- Holds the cab end of the stay that stops a tractor's door when it swings open.
- Above it: a round steel roof rail, 76.2 mm across, to which it is welded. The boss's axis is upright and 4.9 mm to one side of the rail's.
- Below it: a shoulder screw, shoulder 10 × 16 mm, thread M8 × 13 mm, driven from underneath. The stay's eye turns on the shoulder, its middle 40 mm below the rail's underside.
- A gust on the open door pulls the stay with 700 N, level.
- Inside the cab, dry.
- Yearly need: 80.

The screw's shoulder puts the eye 8 mm below the boss, so the boss is 32 mm long. It only has to stand firm and hold a thread. I saw it from 28.6 mm round bar in S235, which welds to the rail without care, and tap one end M8, 15 mm deep for the 13 mm thread.

The diameter comes from the weld more than from the stress. At the rail, 700 N × 40 mm over 2,290 mm³ is 12 MPa. A thinner bar would carry that too, but it would leave a short weld and little face around the 10 mm shoulder.

The top is cut square, not coped to the rail. Since the boss sits off the rail's middle, the gap grows to about 5 mm at one edge, and the weld must fill it. That is the weak spot, accepted to save a second operation.

CAD program (CadQuery, mm):

```python
"""Stay boss. z = 0 is its lower face, which the screw enters; the rail's underside lies at z = 32."""

import cadquery as cq

STAY_BOSS = (28.575, 32)

STAY_THREAD = 15

stay_boss = (
    cq.Workplane("XY")
    .circle(STAY_BOSS[0] / 2)
    .extrude(STAY_BOSS[1])
    .faces("<Z")
    .workplane()
    .hole(8, STAY_THREAD)
)

result = stay_boss
```
